A home stepper's step height is set by a hand-turned M12 bolt that pushes a sliding stem backward. This part carries both, on one axis, through a vertical post of 60 mm outside and 2.5 mm wall, and falls toward the rear at 18 degrees. Distances are along that axis from the post's middle. The bolt enters from the front, and its tip works between 10 mm ahead and 4 mm behind. The stem is 12 mm square with 1.5 mm corners and becomes square 11 mm behind the bolt's tip. It must slide freely without rolling. The bolt is pushed forward with up to 6.8 kN. We need 60,000 a year.

One piece has to be a nut at the front and a square slide at the rear. At this volume I cold-form it from C10C, which also welds well, and tap the thread after welding, so that heat can't distort it.

It is 20 mm across and 80 mm long, and reaches from 44 mm ahead of the post's middle to 36 mm behind, so both ends stand out of the post for welding. Because of the slope, the rear end's underside stands out only 1.2 mm, too little for a fillet, so the rear weld leaves out the lowest quarter. The front weld goes all round, and could take the 6.8 kN alone: 63 mm at a 2 mm throat is 126 mm², or 54 MPa. The M12 thread is 32 mm long, over two and a half diameters, for the 6.8 kN. The square socket is 12.3 mm wide, which gives the stem 0.3 mm of play. It is 36 mm deep, just under three widths, which a forming punch can still manage. It starts at the post's middle, so the stem's square part doesn't run into its front end even when the bolt is furthest out. Between thread and socket lies 12 mm of plain round bore, where the tap runs out.

CAD program (CadQuery, mm):

```python
"""Guide. z runs back from its front end, which lies 44 mm ahead of the post's middle. Tapped for the hand-turned bolt at the front; behind that a square socket, greased, keeps the stem from rolling."""

import cadquery as cq

GUIDE_D = 20
GUIDE_L = 80
GUIDE_THREAD = 32
GUIDE_SOCKET = 36
GUIDE_PLAY = 0.3
KNOB_M = 12
STEM_W = 12
STEM_R = 1.5

r, bore = GUIDE_D / 2, (STEM_W + GUIDE_PLAY) / 2

socket = (
    cq.Workplane("XY", origin=(0, 0, GUIDE_L))
    .rect(2 * bore, 2 * bore)
    .extrude(-GUIDE_SOCKET)
    .edges("|Z")
    .fillet(STEM_R)
)

guide = (
    cq.Workplane("XY")
    .circle(r)
    .extrude(GUIDE_L)
    .edges("%CIRCLE")
    .fillet(0.5)
    .faces(">Z")
    .workplane(origin=(0, 0, GUIDE_L))
    .hole(KNOB_M)
    .faces(">Z")
    .workplane(origin=(0, 0, GUIDE_L))
    .hole(2 * (bore - 0.05), GUIDE_L - GUIDE_THREAD)
    .cut(socket)
)

result = guide
```
